If a spin coater sucks in liquid, a trap catches it before the pump. This part leads the incoming air and liquid from the trap's head down into its cup. Nothing may splash across to the outlet.

Sizes are in millimetres, x from the cup's axis and depth from the head's ceiling. The part starts at an M5 thread in the ceiling, x=-9.5, tapped 8.5 deep, with the inlet passage above it. The cup is 28 inside and 28 deep, and is screwed on last.

The outlet is a float guide, 14 across, at x=6, already fitted. It draws air in round its neck, from the ceiling down to depth 3; below that its wall is closed. The float shuts the outlet when liquid stands at depth 15, and until then air must not bubble through the liquid.

Air flow is up to 3 l/min. The liquids are acetone, isopropanol, photoresist and water. One per machine, 150 machines a year.

The mouth's depth is the main choice. At 12 mm it is 9 mm below the outlet's intake, so drops would have to rise to get there, and still 3 mm above the highest liquid level, so the air never bubbles.

The air should also arrive slowly. Through the stem's 2.5 mm bore, 3 l/min moves at 50,000 mm³/s / 4.9 mm² = 10 m/s. I widen the last 9 mm to 4 mm, which brings it down to 4 m/s.

A 7 mm outside diameter leaves 5 mm to the float guide and 1 mm to the cup's wall. With so little room beside the guide, I turn the tube from below: a 4 mm hexagon socket, 4 mm deep, is broached into the mouth. Its flats match the bore, so only the corners are cut and the air keeps its full passage.

The M5 stem is 6.5 mm long, with a relief at its root so that the shoulder seats on the ceiling. The part is turned from 303 stainless, which resists these solvents.

CAD program (CadQuery, mm):

```python
"""Dip tube, upright on its own axis: z counts up from its mouth, and the shoulder meets the head's ceiling at z=12."""

import math
import cadquery as cq


def tan(angle):
    return math.tan(math.radians(angle))


LEAD_IN = 0.5
M5 = 5
DRILL_POINT = 140
STEM_L, STEM_BORE, STEM_NECK_D, STEM_NECK_W = 6.5, 2.5, 3.9, 1.1  # the M5 ends of dip tube and float guide
DIP_D, DIP_L = 7, 12  # ends 9 under the guide's intake, 5 beside its closed wall and 3 above the level at which the float shuts
DIP_KEY, DIP_KEY_DEPTH, DIP_MOUTH_L = 4, 4, 9  # a hexagon key turns it; the wide mouth slows the air to 4 m/s


def stem(shoulder):
    """The outline of a threaded end, from its shoulder round to its bore."""
    neck, top = STEM_NECK_D / 2, shoulder + STEM_L
    return [(neck, shoulder), (neck, shoulder + STEM_NECK_W), (M5 / 2, shoulder + STEM_NECK_W), (M5 / 2, top - LEAD_IN), (M5 / 2 - LEAD_IN, top), (STEM_BORE / 2, top)]


def key_socket(across, depth):
    return cq.Workplane("XY").polygon(6, across / math.cos(math.radians(30))).extrude(depth)


bore, mouth = STEM_BORE / 2, DIP_KEY / 2
section = [
    (mouth, 0),
    (DIP_D / 2, 0),
    (DIP_D / 2, DIP_L),
    *stem(DIP_L),
    (bore, DIP_MOUTH_L + (mouth - bore) / tan(DRILL_POINT / 2)),
    (mouth, DIP_MOUTH_L),
]
tube = (
    cq.Workplane("XZ")
    .polyline(section)
    .close()
    .revolve(360, (0, 0, 0), (0, 1, 0))
    .cut(key_socket(DIP_KEY, DIP_KEY_DEPTH))
)

result = tube
```
